Five shafts in a robot arm carry the same toothed pulley for a 6 mm wide belt.

Datum: the shaft's shoulder.
- Shaft end: 7.98 mm across and 7.7 long, with an M3 thread in its end and a 2 x 2 x 6 key that stands 0.8 out.
- At the shoulder lies either a fixed plate, flush with it, or a ball bearing, of which only the inner ring, up to 12.8 across, may be touched.
- Belt: HTD 3M, 30 teeth on this pulley, its middle 4.75 from the shoulder.
- A loose steel disc, 32 across, is screwed on at the free end and guides the belt there.
- Load: 0.86 N m at peak, both ways, which is 60 N at the pitch line. Up to 6,700 rpm.
- 7,500 a year.

At 60 N the teeth are lightly loaded, so 6061-T6 serves and keeps the fast shaft light. The key presses on about 0.8 x 4 mm of hub: 0.86 N m at a 4 mm radius is 215 N, or 67 MPa, well within the alloy.

The blank is turned from bar in one chucking and parted off. It has one flange of its own, 32 across and 1 thick, at the shaft's shoulder. The other end stays open for the cutter of the 30 grooves, and the loose disc closes it later. The grooves stop dead at the flange, which a hob would cut into, so they are milled with a 1.8 mm end mill that stands parallel to the shaft and comes in from the open end. The toothed face is 6.5 wide for the 6 mm belt.

A step 12.5 across and 0.5 high keeps the turning flange off the fixed plate. Where a bearing lies there instead, the step touches only its inner ring. The whole pulley is 8.0 long, 0.3 more than the shaft's end, so the end screw clamps the pulley and not the shaft. The keyway is broached through.

The part in CadQuery (millimetres):

```python
"""Small motor pulley."""

import math
import cadquery as cq


def polar(r, angle, about=(0, 0)):
    return about[0] + r * math.cos(math.radians(angle)), about[1] + r * math.sin(math.radians(angle))


# HTD3 belting
PITCH = 3
SUNK = 0.38  # the outside diameter lies this far under the pitch line
GROOVE = 1.9  # a pulley's groove: the diameter of its bottom, its depth, the flare of its flanks and the radius of its tips
DEPTH = 1.3
FLARE = 8
TIP = 0.3
FLANGE = 1
FACE = 6.5

TEETH = 30
HUB, HUB_STEP = 12.5, 0.5
BORE = 8
KEY, KEYWAY = 2, 1  # DIN 6885: width, depth in the hub
EDGE, HUB_EDGE = 0.3, 0.2

outside = TEETH * PITCH / math.pi - 2 * SUNK
flange = math.ceil(outside + 3.5)
root = HUB_STEP + FLANGE
top = root + FACE


def pulley_profile():
    """The (radius, height) profile, with every outer corner chamfered."""
    bore, hub, rim, teeth = BORE / 2, HUB / 2, flange / 2, round(outside, 2) / 2
    return [
        (bore + EDGE, 0),
        (hub - HUB_EDGE, 0),
        (hub, HUB_EDGE),
        (hub, HUB_STEP),
        (rim - EDGE, HUB_STEP),
        (rim, HUB_STEP + EDGE),
        (rim, root - EDGE),
        (rim - EDGE, root),
        (teeth, root),
        (teeth, top - EDGE),
        (teeth - EDGE, top),
        (bore + EDGE, top),
        (bore, top - EDGE),
        (bore, EDGE),
    ]


def groove_cutter():
    """An HTD groove on the x axis: a round bottom, flared flanks and round tips, open outside the rim."""
    r, half = outside / 2, GROOVE / 2
    middle = (r - DEPTH + half, 0)
    foot = polar(half, 90 + FLARE, middle)
    rise = r - TIP - foot[0] + TIP * math.sin(math.radians(FLARE)) - 0.02
    neck = polar(rise / math.cos(math.radians(FLARE)), FLARE, foot)
    centre = polar(TIP, 90 + FLARE, neck)
    shoulder = polar(TIP, -45, centre)
    lip = polar(TIP, 0, centre)
    far = r + 1
    return (
        cq.Workplane("XY", origin=(0, 0, root))
        .moveTo(*foot)
        .threePointArc(polar(half, 180, middle), (foot[0], -foot[1]))
        .lineTo(neck[0], -neck[1])
        .threePointArc((shoulder[0], -shoulder[1]), (lip[0], -lip[1]))
        .lineTo(far, -lip[1])
        .lineTo(far, lip[1])
        .lineTo(*lip)
        .threePointArc(shoulder, neck)
        .close()
        .extrude(FACE + 0.5)
    )


# Hub, flange and teeth stand on z = 0 in that order
wheel = cq.Workplane("XZ").polyline(pulley_profile()).close().revolve(360, (0, 0, 0), (0, 1, 0))

groove = groove_cutter()
for k in range(TEETH):
    wheel = wheel.cut(groove.rotate((0, 0, 0), (0, 0, 1), 360 * k / TEETH))

hub_keyway = cq.Workplane("XY").box(BORE / 2 + KEYWAY, KEY, top, centered=(False, True, False))

result = wheel.cut(hub_keyway)
```
